A robot's arm turns on a hollow reducer, and its 8 mm cable loom comes up through the middle. We need a guide that keeps the loom off the reducer's fast shaft and also turns the rotor of the slip ring below.

Heights are from the deck:
- Rotor: 12 mm round with two flats 10.5 apart, ending at 9. The loom leaves its top.
- Fast shaft: 18 mm bore from 2 to 34, up to 333 rpm.
- Above it, the reducer's output is a cup of 44 mm bore up to 52. It turns with the arm.
- Turntable plate: underside at 52, top at 60, with a 40 mm hole. A channel 13 mm wide leaves the hole toward -x, with its floor at 53.5.

The guide turns with the plate. The only torque is the slip ring's friction. Quantity: 40 a year.

The shape is a funnel: a narrow stem through the fast shaft, widening to the plate's hole. It has flats inside at one end and a notch at the other. Turning would need a broach and a milling set-up as well; printing in nylon powder gives it all in one step, and PA12 is smooth enough for the loom.

The stem is 16 mm outside and 13 inside. That leaves 1 mm all round to the fast shaft, and 2.5 round the loom. It widens only from 35 mm up, just above the shaft's end.

A 43 mm flange bears under the plate, and a 39.7 mm collar enters its hole, where it is bonded. Two ribs inside the foot stand 11.1 apart. They drive the rotor's flats with 0.3 mm of play each, so a small misalignment does not load the slip ring's bearings.

The collar is notched 13 mm wide from 53.5 up, so the loom runs straight into the channel.

CAD program (build123d, mm):

```python
"""Cable tube. Bonded into the turret plate, it keeps the loom off the reducer's fast shaft, and turns the slip ring's rotor by two flats"""

import math
from build123d import *

RAW = 0.3  # play at each of the rotor's flats, and in diameter between the collar and the plate's hole
TURRET_FACE = 52
ROTOR_FLATS = 10.5
ROTOR_END = 9
LOOM_HOLE = 40
LOOM_WAY = 13
LOOM_FLOOR = 1.5
TOP = Plane.XY
CUT = Mode.SUBTRACT


def rect(u0, u1, v0, v1, r=0, grow=0):
    return [(u, v, r) for u, v in ((u0 - grow, v0 - grow), (u1 + grow, v0 - grow), (u1 + grow, v1 + grow), (u0 - grow, v1 + grow))]


def outline(corners):
    """A sketch through corners (u, v), or (u, v, radius) where they are rounded."""
    points, ends = [Vector(*c[:2]) for c in corners], []
    for k, (corner, p) in enumerate(zip(corners, points)):
        r = corner[2] if len(corner) > 2 else 0
        back, on = (points[k - 1] - p).normalized(), (points[(k + 1) % len(points)] - p).normalized()
        half = math.radians(back.get_angle(on)) / 2
        ends.append((p + back * r / math.tan(half), p + (back + on).normalized() * (r / math.sin(half) - r), p + on * r / math.tan(half)) if r else (p,))
    with BuildSketch() as sketch:
        with BuildLine():
            for last, this in zip(ends[-1:] + ends, ends):
                if (last[-1] - this[0]).length > 1e-6:
                    Line(last[-1], this[0])
                if len(this) > 1:
                    ThreePointArc(*this)
        make_face()
    return sketch.sketch


def pad(shape, a, b, on=TOP, mode=Mode.ADD):
    sketch = outline(shape) if isinstance(shape, list) else shape
    extrude(on.offset(a) * sketch, amount=b - a, dir=on.z_dir, mode=mode)


def pocket(shape, a, b, on=TOP):
    pad(shape, a, b, on, CUT)


def revolved(corners, on=TOP, mode=Mode.ADD):
    """Corners (radius, height) turned about the plane's normal."""
    revolve(Location(on) * Location(Plane.XZ) * outline(corners), axis=Axis(on.origin, on.z_dir), mode=mode)


r, floor, top, flat = LOOM_HOLE / 2, TURRET_FACE + LOOM_FLOOR, TURRET_FACE + 6, ROTOR_FLATS / 2 + RAW
with BuildPart() as tube:
    revolved([(6.5, 1), (8, 1), (8, 35), (r + 1.5, TURRET_FACE - 3), (r + 1.5, TURRET_FACE), (r - RAW / 2, TURRET_FACE), (r - RAW / 2, top),
              (r - 2, top), (r - 2, TURRET_FACE - 4), (6.5, 36)])
    for s in (-1, 1):
        pad([(s * flat, -4), (s * 6.7, -4), (s * 6.7, 4), (s * flat, 4)], 1, ROTOR_END - 1)
    pocket(rect(-LOOM_HOLE, 0, -LOOM_WAY / 2, LOOM_WAY / 2), floor, top)

result = tube.part
```
